- Closed way for the user's hoses through the turning joint between a robot's elbow and forearm. It stands still with the elbow while the forearm turns round it, up to 190° each way at 430°/s.
- Datum: the elbow's rear face; distances run forward.
- Rear end: pressed into an acetal bush of 44.8 mm bore, which stops it 4 mm behind the face. Inside the bush a barb 0.2 mm high, 1 mm long with a 2 mm ramp, starts at the face.
- Front end: a turning acetal socket of 45.3 mm bore from 240 to 270 mm, then a lip seal for a 45 mm shaft up to 274.
- A sliding conduit comes back to within 289 mm.
- Motor wires pass outside it, in a liner of 66 mm bore.
- Hose bundle: 35 mm.
- 1,500 a year; light, as it rides on the arm.

Bush, socket and seal all call for 45 mm outside, and the hoses want the largest bore, so a thin drawn tube is the natural stock. I take 6061 aluminium, 45 × 2 mm, which leaves 41 mm for a 35 mm bundle and 10.5 mm outside for the wires.

The tube is sawn to 282 mm. It starts at the bush's stop and ends at 278 mm, 4 mm past the seal and 11 mm short of the conduit. Both ends have a 1 mm chamfer, 2 mm long, so the front end enters the seal without cutting its lip. The hoses rub over the bore's front edge as the arm moves, and a sharp, hard-anodised corner would cut into them. Both edges of the bore therefore have a 0.5 mm chamfer, cut before the tube is anodised, which leaves 0.5 mm of the 1 mm end face.

Acetal loosens its grip as it warms and ages, so the press fit alone is not enough. A groove 0.4 mm deep at the rear takes the bush's barb and still leaves 1.6 mm of wall. The surface is hard-anodised, because bare aluminium would wear under the socket and the seal lip.

The model, in FreeCAD:

```python
"""Through pipe. It stands along z with its front end up; the elbow's rear face lies at z = 120."""

import FreeCAD as App
import Part
from FreeCAD import Vector

BARB, BARB_LAND, BARB_LONG, BARB_PLAY = 0.3, 1, 3, 0.1  # an acetal barb in a tube's groove holds when heat or cold has eased the press fit


def barb_groove(seat, at, side):
    """The steps of a barb's groove, from its catch at the height at to its ramp; side is 1 outside, -1 in a bore."""
    floor = seat - side * 2 * (BARB + BARB_PLAY)
    return [(seat / 2, at - BARB_PLAY), (floor / 2, at - BARB_PLAY), (floor / 2, at + BARB_LAND), (seat / 2, at + BARB_LONG)]


ELBOW_REAR = 120
PIPE_D, PIPE_BORE, PIPE_SEAL = 45, 41, (45, 52, 4)  # the closed way for the user's hoses; it is pressed into its bush and stands with the elbow
PIPE_GROOVE = barb_groove(PIPE_D, ELBOW_REAR, 1)
BULKHEAD = 600
BULKHEAD_FACE = BULKHEAD + 6
GUIDE_SPAN = (380, BULKHEAD_FACE - 3)
SOCKET_SPIGOT = 10
PIPE_START = ELBOW_REAR - 4
PIPE_END = GUIDE_SPAN[0] + SOCKET_SPIGOT + PIPE_SEAL[2] + 4
EDGE = 0.5  # the bore's edges are chamfered, as the hoses rub over the front one

# points (radius, z)
outer = [
    (PIPE_D / 2 - 1, PIPE_START),
    (PIPE_D / 2, ELBOW_REAR - 2),
    *PIPE_GROOVE,
    (PIPE_D / 2, PIPE_END - 2),
    (PIPE_D / 2 - 1, PIPE_END),
]
bore = [
    (PIPE_BORE / 2 + EDGE, PIPE_START),
    (PIPE_BORE / 2, PIPE_START + EDGE),
    (PIPE_BORE / 2, PIPE_END - EDGE),
    (PIPE_BORE / 2 + EDGE, PIPE_END),
]

points = [Vector(r, 0, z) for r, z in outer + bore[::-1]]
profile = Part.Face(Part.makePolygon(points + points[:1]))

result = profile.revolve(Vector(0, 0, 0), Vector(0, 0, 1), 360)
Part.show(result)
```
